The front end of a 60 mm servo motor bolts to the customer's machine and carries the shaft's main bearing. 20,000 a year.

Positions are millimetres behind the mounting face, x and y from the shaft's axis.
- Machine: 60 square face, pilot 50 h7, 3 high; four M5 screws on a 70 circle, at 45°, with 8.5 heads behind the face.
- Bearing: 35 outside, 10 wide, from 0 to 10, held both ways. Its inner ring is 22.8 across and must turn free. A 17 shaft passes through it.
- Frame: joint face at 8.5, with a 55 bore; its outline is a 60 square with 10 × 10 corners cut away. Four M3 screws from behind, at (27, -16.5) and each quarter turn on, reach to 4.
- Cast resin begins at 13.
- Loads: 317 N radially and 68 N rearward at the bearing; 4.8 N m about the axis.
- The joint to the frame keeps water out to IP67.

Pilot, bearing seat and frame spigot must share one axis, and the outline is full of steps. A380 die casting gives the shape, and turning with 0.5 mm of stock gives the seats.

The bearing stands against a 3 mm lip in the pilot. Inside 30 mm diameter the lip is relieved by 0.5 mm, which keeps it off the inner ring. Behind the bearing, a 37 mm groove takes a circlip that holds the rearward thrust.

The 54.92 mm spigot is 4 mm long and carries an O-ring groove. It would be a solid lump around the bearing, so a ring is cored out between them, bridged by four ribs; four arc grooves do the same in the pilot. The ears are 6 mm thick, with corners relieved for the screw heads.

The M3 threads are blind, with about 0.85 mm of metal left in front of the drill point, so no water gets in through them.

CAD program (build123d, mm):

```python
"""Front flange."""

from functools import cache
from math import cos, hypot, radians, sin, tan
from build123d import *

PLAY = 0.04
SPIGOT_PLAY = 0.08
LEAD_IN = 0.4
STOCK = 0.5
PITCH = {1.6: 0.35, 2: 0.4, 2.5: 0.45, 3: 0.5, 5: 0.8}  # ISO 261, coarse
CLEARANCE = {1.6: 1.8, 2: 2.4, 2.5: 2.9, 3: 3.4, 5: 5.5}  # ISO 273
DRILL_POINT = 140
GROOVE_DEPTH = 0.8
GROOVE_WIDTH = 1.4
SQUARE = 60
FLAT = 40
RELIEF_R = 4
FRAME_AT = 8.5
LOBE_OUT, LOBE_ACROSS = 27, 16.5  # from the axis to each of the four M3 screws, outward and sideways
QUARTERS = (0, 90, 180, 270)
EAR_T, EAR_R, FLANGE_DRAFT = 6, 4.5, 1
MOUNT_CIRCLE, MOUNT_SCREW = 70, 5
PILOT_D, PILOT_H, SHAFT_HOLE_D = 50, 3, 22
ARC_IN, ARC_OUT, ARC_SPAN, ARC_DEPTH = 20, 23.5, 74, 2.5
FRONT_SPIGOT_D, SPIGOT_L, SEAL_FROM_FACE = 55, 4, 1.2
FRONT_BEARING = (17, 35, 10, 22.8)  # 6003: bore, outside, width, over the inner ring
CLIP_GROOVE_D = 37
CLIP_GROOVE_W = 1.6
BOSS_R, BOSS_END, FLANGE_WEB, FLANGE_RING_R, RIB_T = 21, 12.8, 4, 25, 2.4
TIE_SCREW = 3
TIE_THREAD = 6.2
ON_FLOOR = (Align.CENTER, Align.CENTER, Align.MIN)


def polar(r, angle):
    return r * cos(radians(angle)), r * sin(radians(angle))


def slope(angle):
    return tan(radians(angle))


def round_the_body(x, y):
    return [(x, y), (-y, x), (-x, -y), (y, -x)]


MOUNT_HOLES = [polar(MOUNT_CIRCLE / 2, 45 + a) for a in QUARTERS]
TIE_HOLES = round_the_body(LOBE_OUT, -LOBE_ACROSS)


def half_section(points, radius=0, rounded=()):
    """(radius, z) points as a sketch to revolve; the points numbered in rounded take the radius."""
    with BuildSketch(Plane.XZ) as sketch:
        Polygon(*points, align=None)
        if rounded:
            fillet([v for v in sketch.vertices() if any(hypot(v.X - points[k][0], v.Y - points[k][1]) < 1e-6 for k in rounded)], radius)
    return sketch.sketch


def annulus(inside, outside, z=0):
    with BuildSketch(Plane.XY.offset(z)) as sketch:
        Circle(outside / 2)
        Circle(inside / 2, mode=Mode.SUBTRACT)
    return sketch.sketch


def drill_depth(size, thread):
    """To the end of the full diameter under a blind thread."""
    return thread + 2 * PITCH[size]


@cache
def tapped_hole(size, thread):
    """A blind thread with its mouth at z = 0, pointing down."""
    core, floor = (size - PITCH[size]) / 2, -drill_depth(size, thread)
    with BuildPart() as hole:
        revolve(half_section([(0, 0), (size / 2, 0), (size / 2, -thread), (core, -thread), (core, floor), (0, floor - core / slope(DRILL_POINT / 2))]), Axis.Z)
    return hole.part


def spigot_section(d, face, way):
    """What is turned away round a spigot that stands on a face, with its O-ring groove and lead-in."""
    r, far, groove = (d - SPIGOT_PLAY) / 2, SQUARE, d / 2 - GROOVE_DEPTH
    points = [(far, 0), (r, 0), (r, SEAL_FROM_FACE), (groove, SEAL_FROM_FACE), (groove, SEAL_FROM_FACE + GROOVE_WIDTH), (r, SEAL_FROM_FACE + GROOVE_WIDTH),
              (r, SPIGOT_L - LEAD_IN), (r - LEAD_IN, SPIGOT_L), (BOSS_R + 2, SPIGOT_L), (BOSS_R + 2, SPIGOT_L + 1), (far, SPIGOT_L + 1)]
    return half_section([(x, face + way * z) for x, z in points])


FRONT_SEAT = [(FRONT_BEARING[1] / 2 + LEAD_IN, BOSS_END), (FRONT_BEARING[1] / 2, BOSS_END - LEAD_IN), (FRONT_BEARING[1] / 2, 0),
              (FRONT_BEARING[1] / 2 - 2.5, 0), (FRONT_BEARING[1] / 2 - 2.5, -STOCK), (SHAFT_HOLE_D / 2, -STOCK), (SHAFT_HOLE_D / 2, -PILOT_H - STOCK)]


@cache
def flange_casting():
    seat, spigot, hole = FRONT_BEARING[1] / 2, FRONT_SPIGOT_D / 2, SHAFT_HOLE_D / 2 - STOCK
    nose, back, end = -PILOT_H - STOCK, FRAME_AT + STOCK, BOSS_END + STOCK
    with BuildPart() as casting:
        with BuildSketch(Plane.XY.offset(-STOCK)):
            RectangleRounded(SQUARE, SQUARE, EAR_R)
        extrude(amount=back + STOCK, taper=FLANGE_DRAFT)
        # reliefs behind the four ears
        with BuildSketch(Plane.XY.offset(back)):
            with GridLocations(SQUARE, SQUARE, 2, 2):
                RectangleRounded(SQUARE - FLAT + 0.2, SQUARE - FLAT + 0.2, RELIEF_R)
        extrude(amount=EAR_T - back, taper=3, mode=Mode.SUBTRACT)
        # pilot and spigot
        revolve(half_section([(0, nose), (PILOT_D / 2 + STOCK - 0.1, nose), (PILOT_D / 2 + STOCK + 0.1, -STOCK), (0, -STOCK)]), Axis.Z)
        revolve(half_section([(0, back), (spigot + STOCK + 0.1, back), (spigot + STOCK - 0.1, end), (0, end)]), Axis.Z)
        # cored ring round the bearing boss, and the boss's bore
        revolve(half_section([(BOSS_R - 0.3, end), (BOSS_R + 0.3, FLANGE_WEB), (FLANGE_RING_R - 0.3, FLANGE_WEB), (FLANGE_RING_R + 0.3, end)], 1, (1, 2)), Axis.Z, mode=Mode.SUBTRACT)
        revolve(half_section([(0, end), (seat - 0.25, end), (seat - 0.8, STOCK), (hole, STOCK), (hole - 0.25, nose), (0, nose)]), Axis.Z, mode=Mode.SUBTRACT)
        with BuildSketch(Plane.XY.offset(FLANGE_WEB - 1)):
            with PolarLocations((BOSS_R + FLANGE_RING_R) / 2, 4, 45):
                Rectangle(FLANGE_RING_R - BOSS_R + 3, RIB_T + 0.6)
        extrude(amount=FRAME_AT - FLANGE_WEB + 1, taper=3)
        # four arc grooves in the pilot's face
        with BuildSketch(Plane.XY.offset(nose)):
            add(annulus(2 * ARC_IN, 2 * ARC_OUT))
            with PolarLocations(ARC_OUT, 4, 45):
                Rectangle(ARC_OUT, 2 * ARC_OUT * sin(radians(45 - ARC_SPAN / 2)), mode=Mode.SUBTRACT)
        extrude(amount=ARC_DEPTH + STOCK, taper=5, mode=Mode.SUBTRACT)
    return casting.part


pilot = (PILOT_D - PLAY / 2) / 2
with BuildPart() as flange:
    add(flange_casting())
    revolve(half_section([(0, -PILOT_H), (pilot - LEAD_IN, -PILOT_H), (pilot, LEAD_IN - PILOT_H), (pilot, 0), (SQUARE, 0), (SQUARE, -PILOT_H - 1), (0, -PILOT_H - 1)]), Axis.Z, mode=Mode.SUBTRACT)
    revolve(spigot_section(FRONT_SPIGOT_D, FRAME_AT, 1), Axis.Z, mode=Mode.SUBTRACT)
    revolve(half_section([(0, BOSS_END + 1), (BOSS_R + 1, BOSS_END + 1), (BOSS_R + 1, BOSS_END), *FRONT_SEAT, (0, -PILOT_H - STOCK)]), Axis.Z, mode=Mode.SUBTRACT)
    with Locations((0, 0, FRONT_BEARING[2])):
        Cylinder(CLIP_GROOVE_D / 2, CLIP_GROOVE_W, align=ON_FLOOR, mode=Mode.SUBTRACT)
    with Locations(*MOUNT_HOLES):
        Cylinder(CLEARANCE[MOUNT_SCREW] / 2, EAR_T, align=ON_FLOOR, mode=Mode.SUBTRACT)
    with Locations(*[(x, y, FRAME_AT) for x, y in TIE_HOLES]):
        add(tapped_hole(TIE_SCREW, TIE_THREAD), mode=Mode.SUBTRACT)

result = flange.part
```
